We need the joint where the roof, the sloping front and the side of a clear antistatic glove box meet.

- Datum: the outer edge where roof and slope meet, at the side's outer face.
- Two 20 mm square tubes lie in the side's plane, 125° apart. Each ends 30 mm from the edge.
- A cross rail runs square to both and starts 20 mm in from the side face. Its hollow section follows the bend: two 30 mm flanks at 125°, 20 mm deep.
- All three have 1.5 mm walls. A fastener blocks the rail from 20 mm inside its end.
- The side pane's groove must run on through the joint: 6 mm wide, starting 1.5 mm from the side face, between 20 and 30 mm in from the outer faces.

A lid hinge near each end twists the rail with 4 N·m. Charge must pass from bar to bar. We need 600 a year, for left and right ends.

Three tubes have to be joined, a groove carried round a bend and charge let through. I mould the corner in dissipative polycarbonate, since 600 a year of this shape would be slow to machine.

Each tube gets an 18 mm leg, which stops short of the fastener in the rail. The rail's leg follows the bent section, so the hinge's twist cannot turn it. It is 0.1 mm slack a side, and small ribs stand 0.04 mm proud of the tube's wall to grip. The two side legs are channels, 17.08 mm across at their widest for a 17 mm bore. An extruded bore can run 0.2 mm large, and a leg is then 0.12 mm loose in it. So all three legs are driven in with elastic adhesive sealant, which fills the gap and holds. Keep it off the tubes' cut ends: they bear on the moulding and pass the charge.

The channels and the hollow leg open the same way, so one mould direction cores them all. The legs' walls are about 2 mm, with 0.5° of draft. Two lips continue the pane's groove, and a slide forms it along the mitre. The shape is symmetrical about that mitre, so one moulding serves both ends.

The part in build123d (millimetres):

```python
"""Head corner. The datum is the origin; the side face lies on z = 0, and the rail runs up along z."""

from math import cos, radians, sin, tan
from build123d import *

Z = Vector(0, 0, 1)
UP = (Align.CENTER, Align.CENTER, Align.MIN)
LEAN = 35
TUBE, WALL, LIP, GROOVE, EDGE_R = 20, 1.5, 10, 6, 1.5
SQUARE = (90, TUBE)
HEAD = (90 + LEAN, 30)
LEG, LEG_WALL, LEG_LEAD, RIB, TIGHT, DRAFT = 18, 2, 0.8, 0.8, 0.04, 0.5


def outline(form, inset=0, depth=TUBE):
    """A bar's tube: the outer edge at the origin, the first flank along x."""
    angle, flank = form
    mitre, far, deep = 1 / tan(radians(angle / 2)), flank - inset, depth - inset
    first = [(inset * mitre, inset), (far, inset), (far, deep)]
    bend = [(deep * mitre, deep), second_flank(form, far, deep)] if form != SQUARE else []
    return [*first, *bend, second_flank(form, far, inset)]


def second_flank(form, along, deep):
    a = radians(form[0])
    return along * cos(a) + deep * sin(a), along * sin(a) - deep * cos(a)


def corner_groove(form):
    """What a slide takes out of an angled corner: the side pane's groove, and the room over its inner lip."""
    angle, flank = form
    mitre, flare = Plane.XZ.rotated((0, 0, angle / 2)), (LIP + 1) * tan(radians(DRAFT))
    with BuildPart() as piece:
        with BuildSketch(Plane.YZ):
            for z, high in ((WALL, GROOVE), (2 * WALL + GROOVE, TUBE)):
                Polygon((TUBE, z), (TUBE + LIP + 1, z - flare), (TUBE + LIP + 1, z + high + flare), (TUBE, z + high), align=None)
        extrude(amount=flank + 1)
        split(bisect_by=mitre)
        mirror(about=mitre)
    return piece.part


form = HEAD
side_legs = 2

angle, flank = form
lip = LIP * (form != SQUARE)
inset = WALL - TIGHT
side = TUBE - 2 * inset
roots = [Location((flank, TUBE / 2, TUBE - inset)), Location((*second_flank(form, flank, TUBE / 2), TUBE - inset), angle)][:side_legs]

def free(edge):
    middle = edge.center()
    return all(Plane(root).to_local_coords(middle).X < -1 for root in roots) and not (lip and middle.Y > TUBE)

with BuildPart() as leg:
    with BuildSketch():
        with Locations((LEG / 2 - 0.5, 0)):
            Rectangle(LEG + 1, side)
    extrude(amount=-side, taper=DRAFT)
    chamfer(leg.faces().sort_by(Axis.X)[-1].edges().sort_by(Axis.Z)[:3], LEG_LEAD)
    with BuildSketch():
        Rectangle(LEG - LEG_WALL, side - 2 * LEG_WALL, align=(Align.MIN, Align.CENTER))
    extrude(amount=LEG_WALL - side, taper=DRAFT, mode=Mode.SUBTRACT)
with BuildPart() as piece:
    with BuildSketch(Plane.XY.offset(TUBE - inset)) as parting:
        Polygon(*outline(form, depth=TUBE + lip), align=None)
        fillet(parting.vertices().filter_by(free), EDGE_R + 0.5)
    extrude(amount=inset - TUBE, taper=DRAFT)
    fillet(piece.edges().group_by(Axis.Z)[0].filter_by(free), EDGE_R)
    extrude(parting.sketch, amount=inset, taper=DRAFT)
    if lip:
        add(corner_groove(form), mode=Mode.SUBTRACT)
    with BuildSketch(Plane.XY.offset(TUBE)):
        Polygon(*outline(form, WALL + 0.1), align=None)
    extrude(amount=LEG, taper=DRAFT)
    chamfer(piece.edges().group_by(Axis.Z)[-1], LEG_LEAD)
    with Locations([edge @ 0.5 + Z * TUBE for edge in Wire.make_polygon(outline(form, inset + RIB)).edges()]):  # crush ribs grip along the drafted leg
        Cylinder(RIB, LEG - 2, align=UP)
    with BuildSketch(Plane.XY.offset(TUBE + LEG)):
        Polygon(*outline(form, inset + LEG_WALL), align=None)
    extrude(amount=LEG_WALL + 1 - TUBE - LEG, taper=DRAFT, mode=Mode.SUBTRACT)
    with Locations(roots):
        add(leg.part)

result = piece.part
```
